Air scissors need a stationary lower blade that also carries the pivot and holds the set in its air body; 4,000 a year, used oiled in dusty workshops. From the pivot (x rearward, y up), the body offers a 7 mm slot, centred on the shear plane, with an M4 cross screw at (9.5, 19.7) and a recess of 3.5 mm radius, crest at y = 22.8, from x = 31.5 to 41.5; a bolt with a 6.19 mm pilot seats its shoulder in the shear plane, with its nut's washer 3.5 mm beyond; a return spring, 8.8 mm across and 10.6 mm long when shut, pushes up on a plane tilted 22° and 9 mm from the pivot, over a 3 x 8 mm pin 20 mm along it that stands out 5.3 mm. The upper blade, its back 9 mm from the pivot, swings 25° and must be stopped at both ends, shut where its lever's top lies 2 mm from the pivot at the same 22°, while the work presses with 940 N at x = -15 or 260 N at the tip, x = -57.5.

The blade and hub have only the 3.5 mm between shear plane and washer, while the plate and tang fill the 7 mm slot. I forge that step in O1 tool steel, with the dies parting in the shear plane and 5° of draft, then machine the working faces and harden to 58 HRC.

The back lies 9 mm below the pivot. With 260 N at the tip, bending reaches about 240 MPa some 20 mm ahead of the pivot. A 20° bevel and a 60° edge do the cutting. The inner face is ground to stand 0.1 mm proud at the tip, so that the edges press together.

The wall where the neck thickens stops the opening blade's back, and a groove 0.5 mm deep at its foot gives the grinding wheel room to run out. A flat on the heel stops the lever. The pin hole is 2.7 mm deep, which leaves 5.3 mm of pin for the spring.

The part in CadQuery (millimetres):

```python
"""Fixed blade."""

from math import cos, radians, sin, sqrt, tan
import cadquery as cq

OPENING = 25  # degrees from open to shut
HALF = 3.5  # thickness of a blade and its hub
DRAFT = 5  # forging draft, both ways from the shear plane
BACK = 9  # pivot to the back of either blade
EDGE_BREAK = 0.4
SKIM = 0.4  # ground off the parting ridge where the blades stop against each other
FAR = 70  # beyond either end of a blade
BEVEL_ANGLE = 20  # gives a bevel 8 wide
HONE_ANGLE = 60  # included angle of the edge itself
HONE_HEIGHT = 0.7
LAND = HONE_HEIGHT * (1 - tan(radians(BEVEL_ANGLE)) / tan(radians(HONE_ANGLE)))  # what the broad bevel leaves at the edge
PLUNGE_X = -9.4  # where the fixed blade's bevel ends at the hub
HONE_END_X, HONE_END_R = -13.5, 3  # the fixed edge is sharp to behind the crossing of the open blades, and fades out in an arc
BOW_X, BOW, BOW_R = -13, 0.1, 12000  # where the arc begins, its height at the tip and its radius
HONE_FOOT = -BOW - 0.05  # the hone reaches through the bowed face, so the edge is sharp to the tip
SEAT_ANGLE = 22
UPPER_SEAT = 9
PIN_ARM = 20  # pivot to the pins, along the seats
UPPER_PIN_DEPTH = 2.7
DRILL_POINT = 118
FIXED_TIP_X, HUB_REAR = -57.5, 10
MOUNT_AT, MOUNT_D = (9.5, 19.7), 4.1  # for the M4 cross screw of the air body
PLATE_UNDER, SHOULDER_X = 15.6, 29
TANG_TOP, TANG_END = 22.8, 41.2
TANG_RUN_OUT = 2.3
LAP_TOP = BACK + 0.4  # clears the moving blade's back when shut
LAP_FRONT, LAP_REAR = -16, HUB_REAR + 2  # the lap runs out on both sides of the neck
RIDE_TOP = 6.2  # the ground inner face ends here
LAP_RELIEF, LAP_ROOT_R = 0.5, 0.4  # grinding relief at the foot of the lap's wall
HOLE_CHAMFER, MOUNT_CHAMFER = 0.3, 0.2
PILOT_HOLE_D, PILOT_MOUTH = 6.2, 0.4  # H7; its inner chamfer clears the root of the bolt's pilot
LEVER_TOP = 2  # from the pivot, square to the seats
PIN_D = 3  # ISO 8752


def turned(x, y, angle):
    """A point turned about the pivot."""
    a = radians(angle)
    return x * cos(a) - y * sin(a), x * sin(a) + y * cos(a)


def seat(along, up):
    """A point given along and square to the spring seats."""
    return turned(along, up, SEAT_ANGLE)


BROW, THROAT, FIXED_TIP = (1.7, 25, 6.5), (-7.5, 4.3, 19), (FIXED_TIP_X, 0.8, 0.9)
FIXED_BACK = [(FIXED_TIP_X, -1.9, 1.5), (-45.5, -BACK, 38), (HUB_REAR, -BACK, 8)]
FIXED_TAIL = [
    (HUB_REAR, UPPER_SEAT / cos(radians(SEAT_ANGLE)) + HUB_REAR * tan(radians(SEAT_ANGLE)), 4),  # neck
    (*seat(26.7, UPPER_SEAT), 1.2),  # rear of the spring seat
    (22.7, PLATE_UNDER, 1.5),
    (34.5, PLATE_UNDER, 1.5),  # heel, which stops the lever
    (TANG_END, 20.8, 1.5),
]
PLATE_TOP = (TANG_END, 26.2, 1.5)
LAP_CORNER = ((BACK - LAP_TOP * cos(radians(OPENING))) / sin(radians(OPENING)), LAP_TOP)
LAP_WALL = [(LAP_REAR, LAP_TOP), LAP_CORNER, turned(LAP_FRONT, BACK, -OPENING)]
UPPER_PIN = cq.Location((*seat(PIN_ARM, UPPER_SEAT), 0), (0, 0, SEAT_ANGLE + 180))
SHUT_STOP = cq.Location((*seat(PIN_ARM, LEVER_TOP), 0), (0, 0, SEAT_ANGLE))


def profile(corners):
    """A closed outline with rounded corners."""
    points = [corner[:2] for corner in corners]
    sketch = cq.Sketch().polygon([*points, points[0]])
    for x, y, radius in corners:
        sketch = sketch.reset().vertices(cq.selectors.NearestToPointSelector((x, y, 0))).fillet(radius)
    return sketch.reset()


def forged(corners, height, edge_r):
    """What one die forms above the parting: drafted walls and a rounded rim."""
    return (
        cq.Workplane("XY")
        .placeSketch(profile(corners))
        .extrude(height, taper=DRAFT)
        .faces(">Z")
        .edges()
        .fillet(edge_r)
    )


def fixed_edge(end_x):
    """The fixed blade's edge, from beyond its tip into the throat."""
    brow, throat, tip = (cq.Vector(*corner[:2]) for corner in (BROW, THROAT, FIXED_TIP))
    radius = THROAT[2]
    way = (throat - tip).normalized()
    bend = throat - way * (radius * tan(way.getAngle(brow - throat) / 2))
    centre = bend + cq.Vector(-way.y, way.x) * radius
    start = tip - way * 2
    end_y = centre.y - sqrt(radius**2 - (end_x - centre.x) ** 2)
    return (
        cq.Workplane("XY")
        .moveTo(start.x, start.y)
        .lineTo(bend.x, bend.y)
        .tangentArcPoint((end_x, end_y), relative=False)
    )


def fixed_hone():
    """The wheel's path along the fixed blade's edge; in the throat it swings out of the metal."""
    edge = fixed_edge(HONE_END_X)
    way, swing = edge.val().tangentAt(1), radians(45)
    left = cq.Vector(-way.y, way.x)
    end = edge.val().endPoint() + way * (HONE_END_R * sin(swing)) + left * (HONE_END_R * (1 - cos(swing)))
    return edge.tangentArcPoint((end.x, end.y), relative=False)


def lap(tip_x, rear_x):
    """The room in front of a blade's inner face, which is flat at the hub and bowed toward the tip."""
    end_x, floor = tip_x - 0.5, -3 * HALF
    return (
        cq.Workplane("XZ")
        .moveTo(BOW_X, 0)
        .radiusArc((end_x, -BOW), -BOW_R)
        .lineTo(end_x, floor)
        .lineTo(rear_x, floor)
        .lineTo(rear_x, 0)
        .close()
        .extrude(FAR, both=True)
    )


def bevel(edge, angle, land):
    """What a wheel takes off a blade above the shear plane."""
    path = edge.wire().val()
    slope, top, way = tan(radians(angle)), HALF + 0.5, path.tangentAt(0)
    return (
        cq.Workplane(cq.Plane(path.positionAt(0), cq.Vector(-way.y, way.x, 0), way))
        .polyline([(2, land - 2 * slope), (-(top - land) / slope, top), (2, top)])
        .close()
        .sweep(path)
    )


def pin_hole(depth):
    """A drilled hole for a spring pin, from its seat down Y."""
    r = PIN_D / 2
    return (
        cq.Workplane("XY")
        .polyline([
            (0, 1),
            (0, -depth - r / tan(radians(DRILL_POINT / 2))),
            (r, -depth),
            (r, -HOLE_CHAMFER),
            (r + HOLE_CHAMFER + 1, 1),
        ])
        .close()
        .revolve(360, (0, 0), (0, 1))
    )


blade = forged([BROW, THROAT, FIXED_TIP, *FIXED_BACK, *FIXED_TAIL, PLATE_TOP], HALF, EDGE_BREAK)
blade = blade.mirror("XY", union=True)

# Lap in which the moving blade swings, with a grinding relief along its wall
swing_room = (
    cq.Workplane("XY")
    .polyline([*LAP_WALL, (-FAR, LAP_WALL[-1][1]), (-FAR, -FAR), (LAP_REAR, -FAR)])
    .close()
    .extrude(-2 * HALF)
    .intersect(lap(FIXED_TIP_X, LAP_REAR + 1))
)
relief = (
    cq.Workplane("XY")
    .polyline([*LAP_WALL, (LAP_FRONT, RIDE_TOP), (LAP_REAR, RIDE_TOP)])
    .close()
    .extrude(LAP_RELIEF)
    .faces(">Z")
    .edges()
    .fillet(LAP_ROOT_R)
)
blade = blade.cut(swing_room).cut(relief)

# Broad bevel, which follows the throat up to the plunge, and the edge itself
before_plunge = (
    cq.Workplane("XY")
    .box(FAR, 2 * FAR, 2 * FAR, centered=(False, True, True))
    .translate((PLUNGE_X - FAR, 0, 0))
)
blade = blade.cut(bevel(fixed_edge(PLUNGE_X + 2), BEVEL_ANGLE, LAND).intersect(before_plunge))
blade = blade.cut(bevel(fixed_hone(), HONE_ANGLE, HONE_FOOT))

# Round top of the tang, running out into the shoulder of the plate
round_top = (
    cq.Workplane("XZ", origin=(0, TANG_TOP - HALF, 0))
    .moveTo(SHOULDER_X + TANG_RUN_OUT, HALF)
    .lineTo(SHOULDER_X + FAR, HALF)
    .lineTo(SHOULDER_X + FAR, 4 * HALF)
    .lineTo(SHOULDER_X, 4 * HALF)
    .lineTo(SHOULDER_X, HALF + TANG_RUN_OUT)
    .tangentArcPoint((SHOULDER_X + TANG_RUN_OUT, HALF), relative=False)
    .close()
    .revolve(180, (0, 0), (-1, 0))
)
blade = blade.cut(round_top)

# Flat on the heel, which stops the lever with the tips 1.2 past each other
heel_flat = (
    cq.Workplane(cq.Plane(SHUT_STOP))
    .moveTo(0, -2 * SKIM)
    .rect(FAR, 2 * SKIM, centered=False)
    .extrude(2 * HALF, both=True)
)
blade = blade.cut(heel_flat)

# Ground hole for the bolt's pilot, and the hole for the cross screw
for plane, origin, diameter, mouth in (
    ("XY", (0, 0, HALF), PILOT_HOLE_D, HOLE_CHAMFER),
    ("YX", (0, 0, 0), PILOT_HOLE_D, PILOT_MOUTH),
    ("XY", (*MOUNT_AT, HALF), MOUNT_D, MOUNT_CHAMFER),
    ("YX", (*MOUNT_AT, -HALF), MOUNT_D, MOUNT_CHAMFER),
):
    face = cq.Workplane(plane, origin=origin)
    blade = blade.copyWorkplane(face).cskHole(diameter, diameter + 2 * mouth, 90)

blade = blade.cut(cq.Workplane(obj=pin_hole(UPPER_PIN_DEPTH).val().moved(UPPER_PIN)))

result = blade
```
